A doorknob's aluminium shank turns in a round aluminium plate, and this bearing keeps the two metals apart. From the plate's outer face inward, the bore is 20 mm across and 10 mm deep, with another moving part 0.5 mm beyond its inner end; the shank is 16 mm across, and its 28 mm shoulder stands 1.2 mm outside the face. The shank presses sideways with 13 N and turns 90° each way by hand, the shoulder may be pushed inward, no grease may reach the user's hand, and ten bearings are needed a year.

Acetal runs dry against metal, which settles the question of grease. At 13/(16 × 11) = 0.07 MPa the load is slight.

The outside is 20.09 mm, a 0.09 mm press fit that needs no glue. Pressing closes the bore by up to about the same amount, so it is turned to 16.2 mm. Roughly 0.1 mm is then left round the shank, and the knob turns freely without rattling.

The body is 10 mm long and ends flush with the plate's bore, so it keeps off the part behind. Outside, a flange 26 mm across and 1 mm thick takes the push of the shoulder. It leaves 0.2 mm of play and stays hidden under the 28 mm shoulder.

Chamfers at both ends of the bore guide the shank in, and one on the body starts the press fit. The bush is turned from bar.

CAD program (build123d, mm):

```python
"""Rose bush. The rose is the round plate: its back lies on z = 0, its outer face on z = 14, and z points outward."""

from build123d import *

EDGE = 0.5  # lead-in chamfer
PRESS = 0.09
SLIP = 0.1
PRINT_PLAY = 0.5
DRUM_D = 64
ROSE_H = 14
ROSE_BORE = 20
ROSE_RECESS = (DRUM_D + PRINT_PLAY, 4)  # width and depth of the hollow in the rose's back; the bore starts at its floor
ROSE_FLANGE_D = 26
ROSE_FLANGE_T = 1
JOURNAL_D = 16


def half_section(outside, inside=()):
    """A turned section from (radius, z) corners, both lists from the bottom up; a third number rounds that corner."""
    corners = [*outside, *(inside[::-1] or [(0, outside[-1][1]), (0, outside[0][1])])]
    with BuildSketch(Plane.XZ) as section:
        Polygon(*[c[:2] for c in corners], align=None)
        for r, z, *radius in corners:
            if radius:
                fillet(section.vertices().sort_by_distance((r, z, 0))[0], radius[0])
    return section.sketch


def sleeve_lines(d, z0, z1, way=1, edge=EDGE):
    """A round face with both ends chamfered: way 1 outside, -1 in a bore."""
    r = d / 2
    return [(r - way * edge, z0), (r, z0 + edge), (r, z1 - edge), (r - way * edge, z1)]


BUSH_TOP = ROSE_H + ROSE_FLANGE_T
ROSE_BUSH = ([*sleeve_lines(ROSE_BORE + PRESS, ROSE_RECESS[1], ROSE_H)[:2], ((ROSE_BORE + PRESS) / 2, ROSE_H), (ROSE_FLANGE_D / 2, ROSE_H), (ROSE_FLANGE_D / 2, BUSH_TOP)],
             sleeve_lines(JOURNAL_D + 2 * SLIP, ROSE_RECESS[1], BUSH_TOP, -1, 0.3))

with BuildPart() as bush:
    revolve(half_section(*ROSE_BUSH), Axis.Z)

result = bush.part
```
